I need a hub that carries a brake's friction disc on a motor shaft. Measure forward from the face of the brake's steel armature.

The friction disc is 3 mm thick and lies against that face. It has a 14.08 mm square hole with 1.5 mm corner radii and a 0.3 mm lead-in at its front end, and must slide freely on the hub as it wears. The shaft has a knurled seat 10.04 mm across; a 10.7 mm shoulder ends it 6.2 mm ahead of the face. A fixed plate with a 28 mm bore surrounds the hub. Up to 0.51 N m passes through, in both directions, with sudden stops. The armature is magnetised whenever the brake is released, and it moves toward the hub as the disc wears; the hub may neither attract it nor stop it. The disc is slid on from the armature's side, already held inside the finished brake. Yearly need: 3,000.

Sudden stops in both directions call for steel, so the hub is C45, turned and reamed to 10 mm for a press fit on the knurl, with its square milled afterwards.

It is 5.5 mm long. Against the shoulder, its end stands 0.7 mm off the armature, which keeps it from drawing or stopping that piece. The price is a short grip: after the lead-ins, the disc bears over about 1.5 mm. At 0.51 N m that is roughly 9 MPa at the edges of the flats, which I accept.

The bore's lead-in is only 0.15 mm. It opens the bore to 10.3 mm, enough to start on the 10.04 mm knurl, and the 10.7 mm shoulder meets the hub on a ring 0.2 mm wide. A lead-in of 0.3 mm would leave a ring of 0.05 mm, which the press can crush. I ask the shaft's designer to keep the radius in the shoulder's corner to 0.1 mm at most, so that the hub seats on that ring.

The flats are 14 mm apart and 2.9 mm long, cut on a 17.6 mm round. The round trims the square's corners, so they clear the radii in the disc. The 0.08 mm of play lets the disc slide and gives about 0.4° of backlash each way. Lead-ins of 0.5 mm on the flats and the rim help the disc find its place.

CAD program (CadQuery, mm):

```python
"""Brake hub. z = 0 is the end against the shaft's shoulder, 6.2 mm ahead of the armature's face; z runs toward the armature."""

import cadquery as cq

LEAD_IN = 0.15  # at the bore's end by the shoulder, which bears on the 0.2 that this leaves
SQUARE = 14
SQUARE_L = 2.9
SQUARE_LEAD_IN = 0.5
BRAKE_HUB_D, BRAKE_HUB_L, BRAKE_HUB_BORE = 17.6, 5.5, 10

bore, rim, flat, lead = BRAKE_HUB_BORE / 2, BRAKE_HUB_D / 2, SQUARE / 2, SQUARE_LEAD_IN
hub = (
    cq.Workplane("XZ")
    .polyline([(bore + LEAD_IN, 0), (rim, 0), (rim, BRAKE_HUB_L - lead), (rim - lead, BRAKE_HUB_L), (bore, BRAKE_HUB_L), (bore, LEAD_IN)])
    .close()
    .revolve(360, (0, 0, 0), (0, 1, 0))
)
step = (
    cq.Workplane("XZ")
    .polyline([(flat, BRAKE_HUB_L - SQUARE_L), (SQUARE, BRAKE_HUB_L - SQUARE_L), (SQUARE, BRAKE_HUB_L), (flat - lead, BRAKE_HUB_L), (flat, BRAKE_HUB_L - lead)])
    .close()
    .extrude(rim, both=True)
)
for angle in (0, 90, 180, 270):
    hub = hub.cut(step.rotate((0, 0, 0), (0, 0, 1), angle))

result = hub
```
